First gear of a small drive in a toy's foot, fixed to the motor's shaft.

Datum: the inner face of the wheel that it drives; plus is away from the motor.
- Shaft: 2 mm, knurled, passing right through. The motor's boss ends at -3.1 mm.
- Driven wheel: 30 teeth, module 0.5, 20° pressure angle, profile shift -0.3, acetal, 2.4 mm wide, 10 mm between centres. The ratio is 3 to 1.
- The gearcase's ceiling is at +2.6 mm.
- Speed 9,700 rpm; torque 0.4 mN·m running, 2 mN·m stalled.
- Greased, and quiet enough for a living room.
- 400,000 a year.

The ratio gives 10 teeth. So few are undercut at the root, so I shift the profile out by 0.3, which thickens them; the wheel's -0.3 keeps the centres at 10 mm. Thinning the teeth by 0.06 mm gives this gear's half of the backlash.

The load is small: 2 mN·m at 2.5 mm radius is 0.8 N. Moulded acetal carries that easily and runs more quietly than a brass pinion would.

Holding the shaft matters more. The bore is 1.96 mm, so the knurl bites, and about 1 mm of plastic remains between bore and tooth root. The wheel needs only 2.4 mm of face. I carry the teeth on 2.2 mm toward the motor, making the pinion 4.6 mm long, for nearly twice the grip. That still clears the motor's boss by 0.9 mm. A 0.3 mm lead-in starts the shaft straight.

The part in CadQuery (millimetres):

```python
"""Motor pinion. It lies about z, which points away from the motor; z = 0 is the inner face of the wheel that it drives."""

import math
import cadquery as cq

LEAD_IN = 0.3
MODULE = 0.5
PINION_TEETH = 10
SHIFT = 0.3
BACKLASH = 0.12
GEAR_W = 2.4
SHAFT_D = 2


def polar(r, degrees):
    return r * math.cos(math.radians(degrees)), r * math.sin(math.radians(degrees))


def toothed(plane, teeth, shift):
    """An involute wheel of 20 degrees with rounded roots and a tooth on +x."""
    pitch, angle = MODULE * teeth / 2, math.radians(20)
    base, tip, root = pitch * math.cos(angle), pitch + MODULE * (1 + shift), pitch - MODULE * (1.25 - shift)
    involute = lambda a: math.tan(a) - a
    thick = MODULE * (math.pi / 2 + 2 * shift * math.tan(angle)) - BACKLASH / 2
    half = lambda r: math.degrees(thick / (2 * pitch) + involute(angle) - involute(math.acos(min(base / r, 1))))
    low = root + 0.3 * MODULE
    radii = (base, (base + tip) / 2, tip)
    outline = plane.moveTo(*polar(low, -half(low)))
    for k in range(teeth):
        at = 360 * k / teeth
        rising, falling = ([polar(r, at + s * half(r)) for r in radii] for s in (-1, 1))
        heel, following = polar(low, at + half(low)), polar(low, at + 360 / teeth - half(low))
        outline = (
            outline.lineTo(*rising[0])
            .threePointArc(rising[1], rising[2])
            .lineTo(*falling[2])
            .threePointArc(falling[1], falling[0])
            .lineTo(*heel)
            .threePointArc(polar(root, at + 180 / teeth), following)
        )
    return outline.close()


bore_d = SHAFT_D - 0.04

# A hole for the shaft, with a lead-in at its mouth.
result = (
    toothed(cq.Workplane("XY", origin=(0, 0, -2.2)), PINION_TEETH, SHIFT)
    .extrude(2.2 + GEAR_W)
    .faces("<Z")
    .workplane(origin=(0, 0, -2.2))
    .cskHole(bore_d, bore_d + 2 * LEAD_IN, 90)
)
```
